Design the arm that, used in parallel pairs, lets the brush deck and the wiper of a floor scrubber rise and fall without tilting. It joins two 12 mm pins 190 mm apart, running on pressed-in plastic bushes of 16 mm outside diameter with 1.4 mm collars, and straddles brackets that are 84 mm wide over their outer faces and reach 18 mm from each pin toward the other. The arm swings about 9 degrees up and, with worn brushes, 15 down, its neighbour in the closer pair runs only 40 mm above it, and on one arm a 3 mm wire rope pulls upward in the middle, 76 mm from one pin, with 1,200 N if the wiper jams. We need 1,200 a year.

One folded channel replaces two side plates and a spreader, and holds both pairs of bores in line. It is 4 mm S235, laser-cut, bent twice, then reamed to 16 mm through both sides together.

The inside width is 88 mm: 84 for the brackets, 2.8 for two bush collars and 1.2 of play. The top web stops 32 mm short of each pin, so it stays clear of the brackets as the arm swings. From 13 mm below the pins to 22 above, the arm is 35 mm high, which leaves 5 mm to its neighbour at 40.

A 5 mm hole in the web, 76 mm from one pin, takes the rope; its nipple bears underneath. With a jammed wiper the worst place is the web under the rope: taken as a loose strip 92 mm long and wide, it sees 27.6 N m, or about 120 MPa against a yield of 235. Every arm gets the hole, so there is only one part to stock.

CAD program (build123d, mm):

```python
"""Lift arm."""

from build123d import *

ARM_L, ARM_T, ARM_X, ARM_EYE = 190, 4, 44, 13
BUSH_D = 16
CARRIER_PIVOT_Y = 125
ROPE_Y = 201
X, Y, Z = Vector(1, 0, 0), Vector(0, 1, 0), Vector(0, 0, 1)
SIDES = (-1, 1)
ON_BASE = (Align.CENTER, Align.CENTER, Align.MIN)


def at(point, axis=Z, x=None):
    """A place whose z points along axis."""
    axis = Vector(axis).normalized()
    x = Vector(x) if x is not None else (Y if abs(axis.X) > 0.9 else X)
    return Plane(Vector(point), x - axis * x.dot(axis), axis).location


def outline(points, radius=0):
    """A polygon with rounded corners; a point's third number is its own radius."""
    with BuildSketch() as sketch:
        flat = [p[:2] for p in points]
        turn = sum(a[0] * b[1] - a[1] * b[0] for a, b in zip(flat, flat[1:] + flat[:1]))
        Polygon(*(flat if turn > 0 else flat[::-1]), align=None)
        for p in points:
            if r := p[2] if len(p) > 2 else radius:
                fillet(sketch.vertices().sort_by_distance((p[0], p[1], 0))[0], r)
    return sketch.sketch


def prism(sketch, axis, start, end, mode=Mode.ADD):
    """Extrudes a sketch in (y, z) along x, in (x, z) along y, or in (x, y) along z."""
    plane, way = {"x": (Plane.YZ.offset(start), X), "y": (Plane.XZ.offset(-start), Y), "z": (Plane.XY.offset(start), Z)}[axis]
    return extrude(plane * sketch, amount=end - start, dir=way, mode=mode)


def rods(points, axis, d, length, mode=Mode.ADD):
    with Locations(*[at(p, axis) for p in points]):
        Cylinder(d / 2, length, align=ON_BASE, mode=mode)


def holes(points, axis, d, depth):
    rods(points, axis, d, depth, Mode.SUBTRACT)


def folded(line, t, radius):
    """The section of sheet that is bent at right angles along a middle line."""
    points = [Vector(*p) for p in line]
    ways = [(b - a).normalized() for a, b in zip(points, points[1:])]
    faces = []
    for side in SIDES:
        shifts = [Z.cross(w) * side * t / 2 for w in ways]
        corners = [(p + a + b, radius if u.cross(w).Z * side > 0 else radius + t) for p, a, b, u, w in zip(points[1:], shifts, shifts[1:], ways, ways[1:])]
        faces.append([(p.X, p.Y, r) for p, r in [(points[0] + shifts[0], 0), *corners, (points[-1] + shifts[-1], 0)]])
    return outline(faces[0] + faces[1][::-1])


def across(spots, x=-1):
    """Points of (y, z) on the plane at x."""
    return [(x, y, z) for y, z in spots]


x, top = ARM_X + ARM_T / 2, ARM_EYE + 2 * ARM_T + 1
with BuildPart() as part:
    prism(folded([(-x, -ARM_EYE), (-x, top - ARM_T / 2), (x, top - ARM_T / 2), (x, -ARM_EYE)], ARM_T, ARM_T), "y", -ARM_EYE, ARM_L + ARM_EYE)
    side = [(-ARM_EYE, -ARM_EYE, 12), (ARM_L + ARM_EYE, -ARM_EYE, 12), (ARM_L + ARM_EYE, ARM_EYE, 12), (ARM_L - 32, ARM_EYE - 2, 2), (ARM_L - 32, top), (32, top), (32, ARM_EYE - 2, 2), (-ARM_EYE, ARM_EYE, 12)]
    prism(outline(side), "x", -60, 60, Mode.INTERSECT)
    holes(across([(0, 0), (ARM_L, 0)], -60), X, BUSH_D, 120)
    holes([(0, ROPE_Y - CARRIER_PIVOT_Y, top)], -Z, 5, ARM_T)  # the lift rope's nipple hangs here

result = part.part
```
